- Job: closes the opening in the underside of a robot's cast base, through which the joint's screws are driven.
- The opening is 116 mm square with R30 corners. Round it lies a recess 132 mm square with R10 corners, 6 mm deep from the bench face.
- Four M5 threads in the recess floor, at ±56 mm from the centre both ways.
- Nothing may stand below the bench face, screw heads included (2.8 mm high).
- It carries no load, but must keep out a 1 mm wire.
- Removed only for service on the joint.
- Yearly need: 150.

This is a flat lid with no load, so it is laser-cut from 2 mm aluminium sheet and tumbled to take the burr off. It lies between casting and bench, out of sight, and needs no paint.

At 128 mm square it overlaps the opening by 6 mm on each side and leaves 2 mm all round in the recess, which suits a cast pocket. Its R8 corners follow those of the recess.

Four 5.5 mm holes at ±56 mm take M5 button-head screws. In depth, 2 mm of sheet and 2.8 mm of head use 4.8 of the 6 mm, so the heads stay 1.2 mm above the bench.

CAD program (FreeCAD, mm):

```python
"""Foot cover."""

import FreeCAD as App
import Part
from FreeCAD import Vector

CLEARANCE = {2.5: 2.9, 3: 3.4, 4: 4.5, 5: 5.5, 6: 6.6, 8: 9}


def both_sides(xs, y):
    return [(x, side * y) for x in xs for side in (-1, 1)]


FOOT_COVER = 128
FOOT_COVER_R = 8
FOOT_COVER_SCREWS = both_sides((-56, 56), 56)
END_T = 2

cover = Part.makeBox(
    FOOT_COVER, FOOT_COVER, END_T, Vector(-FOOT_COVER / 2, -FOOT_COVER / 2, 0)
)
corners = [e for e in cover.Edges if abs(e.CenterOfMass.z - END_T / 2) < 1e-6]
cover = cover.makeFillet(FOOT_COVER_R, corners)

holes = [
    Part.makeCylinder(CLEARANCE[5] / 2, END_T + 2, Vector(x, y, -1))
    for x, y in FOOT_COVER_SCREWS
]
cover = cover.cut(holes)

result = cover
Part.show(result)
```
